This is the skin-side half of the widest pod on a forearm band that reads muscle signals. Outward from its skin-side face (0 mm), an electrode module, 18 × 27 mm with 4 mm corners and a flange of 20 × 29 × 2.4 mm, has its back at 3.7 mm; an elastic band, 20 mm wide and 1.2 mm thick, crosses that back from flank to flank, and a circuit board of 16 × 41 × 0.8 mm lies at 5.2 mm, with 2 mm holes at (−5.5, 17.5) and (5.5, −17.5) from the pod's middle. A cover, 45 mm long inside along the arm, closes the pod from outside, meets it at 4.8 mm, and hooks 0.37 mm under its four skin-side corners; a flat lead up to 7 mm wide leaves at the top, sweat is constant, and 300 are needed a year.

Everything stacks outward from the skin, so the housing is an open tray that widens outward and leaves its mould freely. It is ABS, which stands sweat and gives a clean face against the arm.

The floor and end walls are 1.3 mm; the flanks lean 26° and are 1.17 mm thick. A window of 18.3 × 27.3 mm lets the electrode through, and its flange sits on the floor round it: 1.3 + 2.4 gives the 3.7 mm asked for.

The tray is 44.7 mm long at its rim, to slide into the cover. Its two ends stay square at the skin side, because the cover's hooks catch there; the flanks' corners are rounded.

Each flank has a notch of 20.4 mm for the band, and the top a notch of 7.6 mm for the lead, both open to the rim.

Two pegs carry the board. Their 2.8 mm wide shoulders hold it 0.3 mm above the band, and they stand outside both band and electrode.

The model, in CadQuery:

```python
"""Main pod housing. Two pegs carry the circuit board.

y runs outward from the arm's middle: the skin-side face, the brief's 0 mm, is at y = 31.5. z runs along the arm, up to the lead's notch.
"""

import math
import cadquery as cq

POD_H = 48
PODS = {"pod": (14.25, 39.5), "main": (18.5, 37.8)}  # half width and distance of the outer corners
POD_WALL = 1.5
POD_DRAFT = 1
LEAD_NOTCH = (3.6, 4.4)
LEAD_SLOT = (7.6, 2.6)
LEAD_SLOT_Y = 34.5
TRAY_BLEND = 0.7
POD_BOARD = (16, 41, 0.8)
POD_PEGS = ((-5.5, 17.5), (5.5, -17.5))
POD_PEG_D = 1.8
ELECTRODE = (18, 27, 6.4)
ELECTRODE_R = 4
STRAP_W, STRAP_T, TRAY_T, TRAY_HALF = 20, 1.2, 1.3, POD_H / 2 - POD_WALL - 0.15
POD_FACE = 6.3  # from the outer corners to the black inner face
POD_BOARD_Y = PODS["main"][1] - POD_WALL + 0.4


def strap_line(kind):
    """How far the strap's middle lies from the arm's."""
    return PODS[kind][1] - POD_WALL - STRAP_T / 2 + 0.1


def tray(kind, wall=0.0):
    """A pod housing's outside, or its hollow; it widens from the arm outward."""
    half, out = PODS[kind]
    rim = out - POD_WALL
    bottom = out - POD_FACE + wall

    def size(y):
        return (
            2 * (half * y / out - 0.2 - wall),
            2 * (TRAY_HALF - wall - (rim - y) * math.tan(math.radians(POD_DRAFT))),
        )

    solid = (
        cq.Workplane("XZ", origin=(0, bottom, 0))
        .rect(*size(bottom))
        .workplane(offset=bottom - rim)
        .rect(*size(rim))
        .loft(combine=True)
    )
    if wall:
        edges = solid.edges("not >Y")
    else:
        edges = solid.edges("<Y").edges("<X or >X")
    return edges.fillet(TRAY_BLEND + TRAY_T - wall)  # outside, the ends stay square for the cover's barbs


def strap_notch(kind):
    y = strap_line(kind) - STRAP_T / 2 + 0.1
    return cq.Workplane(origin=(0, y, 0)).box(50, 3, STRAP_W + 0.4, centered=(True, False, True))


def lead_notch(kind):
    """In a housing's top: from its face, or in the main pod from its rim."""
    width, y = (LEAD_NOTCH[0], PODS[kind][1] - POD_FACE - 2.5) if kind == "pod" else (LEAD_SLOT[0], LEAD_SLOT_Y - 0.9)
    return cq.Workplane(origin=(0, y, TRAY_HALF - 2.5)).box(width, 5, 5, centered=(True, False, False))


def pod_housing(kind):
    """A black tray with a window for the electrode, a notch for its lead and one in each flank for the strap."""
    window = (
        cq.Workplane("XZ", origin=(0, PODS[kind][1] - POD_FACE, 0))
        .rect(ELECTRODE[0] + 0.3, ELECTRODE[1] + 0.3)
        .extrude(-2)
        .edges("|Y")
        .fillet(ELECTRODE_R)
    )
    return (
        tray(kind)
        .cut(tray(kind, TRAY_T))
        .cut(window)
        .cut(strap_notch(kind))
        .cut(lead_notch(kind))
    )


floor = PODS["main"][1] - POD_FACE + TRAY_T
shoulder = POD_BOARD_Y - floor
tip = POD_BOARD_Y + POD_BOARD[2] + 0.4 - floor

housing = pod_housing("main")
for x, z in POD_PEGS:
    peg = (
        cq.Workplane("XY", origin=(x, floor, z))
        .polyline([
            (0, 0),
            (POD_PEG_D / 2 + 0.6, 0),
            (POD_PEG_D / 2 + 0.5, shoulder),
            (POD_PEG_D / 2, shoulder),
            (POD_PEG_D / 2, tip),
            (0, tip),
        ])
        .close()
        .revolve(360, (0, 0, 0), (0, 1, 0))
    )
    housing = housing.union(peg)

result = housing
```
